- Guides a round plunger where it leaves the dovetail of a lathe tool post, and closes the hole round it.
- Datum: the step it sits on, with distances outward in mm.
- Seat: 28.6 bore, open at the dovetail's face, 9.4 out. Inward of the step the bore is 25.5.
- The dovetail's wall beside the seat is only 2.2 thick, and its outside is a ground flank that must stay flat.
- Plunger: hardened and ground 21.33 stem, sliding 2.0 through this part by hand, many times a day.
- A spring of 24.6 outside and 21.8 inside pushes outward on the inner end with up to 18 N.
- Tool holders slide across the face, so nothing may stand proud.
- Coolant, oil and fine chips. For service it must come out again.
- Two per post, 4,000 a year.

Only a spring of 18 N pushes this ring outward, so holding it is easy; not disturbing the thin dovetail is the harder part. A press fit could spread the 2.2 mm wall and raise the flanks. I therefore make the outside 28.52 mm, a slip fit with 0.08 mm for retaining compound, which lets go when warmed.

The bore is 21.4 mm, giving the plunger 0.07 mm: free to slide, yet close enough to keep most chips out. At 9 mm long the bush fills nearly the whole seat for guidance and stays 0.4 mm below the face.

Plain C45 is enough, since the stem that slides in it is hard and the stroke short. It is turned and bored in one chucking, so that bore and outside run true to each other. Chamfers of 0.3 mm on all edges lead it into the seat and the plunger into it.

The part in CadQuery (millimetres):

```python
"""Bush."""

import cadquery as cq

BREAK = 0.3
SEAT_D = 28.6
GUIDE_D = 21.4
BUSH_L = 9
BUSH_D = SEAT_D - 0.08

result = (
    cq.Workplane("XY")
    .circle(BUSH_D / 2)
    .circle(GUIDE_D / 2)
    .extrude(BUSH_L)
    .edges("%CIRCLE")
    .chamfer(BREAK)
)
```
